A grabber in a tape drive swings a small leader block to the cartridge and back; this part turns it and holds the block's upper side. Positions are in mm from the grabber's axis, heights from the shoulder on which the part sits. The grabber ends in a 5 mm square with 1 mm corner radii, 3 high, and a clip sits at 3.1. The pinion has 18 teeth of module 0.6, lies 17.4 from the axis at 125 degrees, and gives 0.08 N m; the swing is 30 degrees clockwise. Parked, the block fills y = 3 to 27 behind its flat at x = 9.5, with its top at -2.8 and a dimple 0.7 deep at (5.3, 14). A tape 12.65 wide, centred at -10.8, runs along that flat, and a leader pulls the block off toward -y; about 0.4 N should release it. It must slip back in on return. Yearly need: 30,000, running dry.

Gear, lip and detent all sit at the block's upper end, so they are moulded as one piece in acetal, which runs dry and springs back.

The 17.4 mm centre distance asks for 40 teeth. Only 30 degrees are used, so I keep a sector of 72. The pinion's 0.08 N m on 5.4 mm gives 15 N; on teeth 3 mm wide that is about 21 MPa. The square hole is 4.96 mm and presses onto the grabber.

A lip hangs down to -3.9 in front of the block's upper rim, above the tape. Its end flares outward to catch the returning block.

The detent is a finger 1.6 × 0.7 mm, free over 8.5 mm, with a blunt point that lies almost 0.7 mm deep in the dimple. Its stiffness is 3 × 2,700 × 0.046 / 8.5³ = 0.6 N/mm, so lifting it out takes about 0.4 N, at 27 MPa in the root.

The model, in CadQuery:

```python
"""Grabber gear. The rod's clip keeps it on the grabber's square. Its arm carries the upper lip, and a finger whose point lies in the block's dimple; 0.4 N undo that."""

from math import acos, atan2, cos, degrees, pi, radians, sin, tan
import cadquery as cq

MOULD_DRAFT = 0.5
TAPE_Z = 25.1
TAPE_GAP = 13.8
MODULE = 0.6
SECTOR_Z = 40
BACKLASH = 0.05
GEAR_H = 3
GRAB_MESH = 125
BLOCK_X = 9.5
BLOCK_Y = 15
BLOCK_L = 24
BLOCK_H = 16
DETENT = (5.3, 14)
DETENT_H = 0.7
DETENT_ROOT = 5.5
DETENT_W = 1.6
DETENT_T = 0.7
ROD_TOP = 39


def polar(r, angle, about=(0, 0)):
    return about[0] + r * cos(radians(angle)), about[1] + r * sin(radians(angle))


def shifted(points, by):
    return [(x + by[0], y + by[1]) for x, y in points]


def slab(xs, ys, zs):
    size = [abs(b - a) for a, b in (xs, ys, zs)]
    return cq.Workplane("XY").box(*size).translate((sum(xs) / 2, sum(ys) / 2, sum(zs) / 2))


def bent(line, t, start, end, r, draft=0):
    """Wall along a middle line that goes down along y, then bends towards +x with the inner radius r."""
    first, corner, last = line
    turn = degrees(atan2(last[0] - corner[0], corner[1] - last[1]))
    middle = r + t / 2
    centre = (corner[0] + middle, corner[1] + middle * tan(radians(turn / 2)))

    def section(z, inset):
        side, inner, outer = t / 2 - inset, r + inset, r + t - inset
        top = first[1] - inset
        tip = polar(inset, turn + 90, last)
        return (
            cq.Workplane("XY", origin=(0, 0, z))
            .moveTo(first[0] + side, top)
            .lineTo(*polar(inner, 180, centre))
            .threePointArc(polar(inner, 180 + turn / 2, centre), polar(inner, 180 + turn, centre))
            .lineTo(*polar(side, turn, tip))
            .lineTo(*polar(-side, turn, tip))
            .lineTo(*polar(outer, 180 + turn, centre))
            .threePointArc(polar(outer, 180 + turn / 2, centre), polar(outer, 180, centre))
            .lineTo(first[0] - side, top)
            .close()
            .val()
        )

    inset = abs(end - start) * tan(radians(draft))
    return cq.Workplane(obj=cq.Solid.makeLoft([section(start, 0), section(end, inset)], True))


def gear_sector(teeth, first, count):
    """Sector of an involute spur gear of 20 degrees, from the gap at the angle first, with count teeth."""
    pitch, pressure = MODULE * teeth / 2, radians(20)
    radii, base = (pitch - 1.25 * MODULE, pitch, pitch + MODULE), pitch * cos(pressure)
    rolls = [acos(min(1, base / r)) for r in radii]
    halves = [degrees((pi * MODULE / 2 - BACKLASH) / (2 * pitch) + tan(pressure) - pressure - tan(a) + a) for a in rolls]
    step = 360 / teeth
    gap = radii[0] * cos(radians(step / 2 - halves[0]))
    outline = cq.Workplane("XY").lineTo(*polar(gap, first))
    for k in range(count):
        up, down = ([polar(r, first + (k + 0.5) * step + s * a) for r, a in zip(radii, halves)] for s in (-1, 1))
        outline = (
            outline.lineTo(*up[0])
            .threePointArc(up[1], up[2])
            .lineTo(*down[2])
            .threePointArc(down[1], down[0])
        )
    return outline.lineTo(*polar(gap, first + count * step)).close().extrude(GEAR_H)


SECTOR_LEVEL = ROD_TOP - 0.1 - GEAR_H
KEY = 5
LIP, LIP_T = shifted([(0.8, 5.5), (0.8, 1), (4.5, -4)], (BLOCK_X, BLOCK_Y - BLOCK_L / 2)), 1.2  # it flares to take the returning block
FINGER_Z = TAPE_Z + BLOCK_H / 2 + 0.5 - SECTOR_LEVEL


def pyramid(at, size, z, tip, depth):
    return (
        cq.Workplane("XY", origin=(*at, z))
        .rect(*size)
        .workplane(offset=-depth)
        .rect(tip, tip)
        .loft()
    )


step, (x, y), half = 360 / SECTOR_Z, DETENT, DETENT_W / 2

arm = (
    cq.Workplane("XY")
    .polyline([(0, DETENT_ROOT), (0, -5), LIP[2], LIP[1], (LIP[1][0], DETENT_ROOT)])
    .close()
    .extrude(GEAR_H)
)
key = (
    cq.Workplane("XY")
    .box(KEY - 0.04, KEY - 0.04, GEAR_H, centered=(True, True, False))
    .edges("|Z")
    .fillet(1)
)

sector = (
    gear_sector(SECTOR_Z, GRAB_MESH - 2 * step, 8)
    .union(cq.Workplane("XY").circle(4.4).extrude(GEAR_H))
    .union(arm)
    .cut(key)
    .union(bent(LIP, LIP_T + 0.1, GEAR_H, TAPE_Z + TAPE_GAP / 2 - SECTOR_LEVEL, 3, MOULD_DRAFT))
    .union(slab((x - half, x + half), (DETENT_ROOT - 2, DETENT_ROOT), (FINGER_Z, 0)))
    .union(slab((x - half, x + half), (DETENT_ROOT, y + DETENT_W), (FINGER_Z, FINGER_Z + DETENT_T)))
    .union(pyramid(DETENT, (DETENT_W, 2 * DETENT_W), FINGER_Z, 0.6, DETENT_H + 0.48))
)

result = sector
```
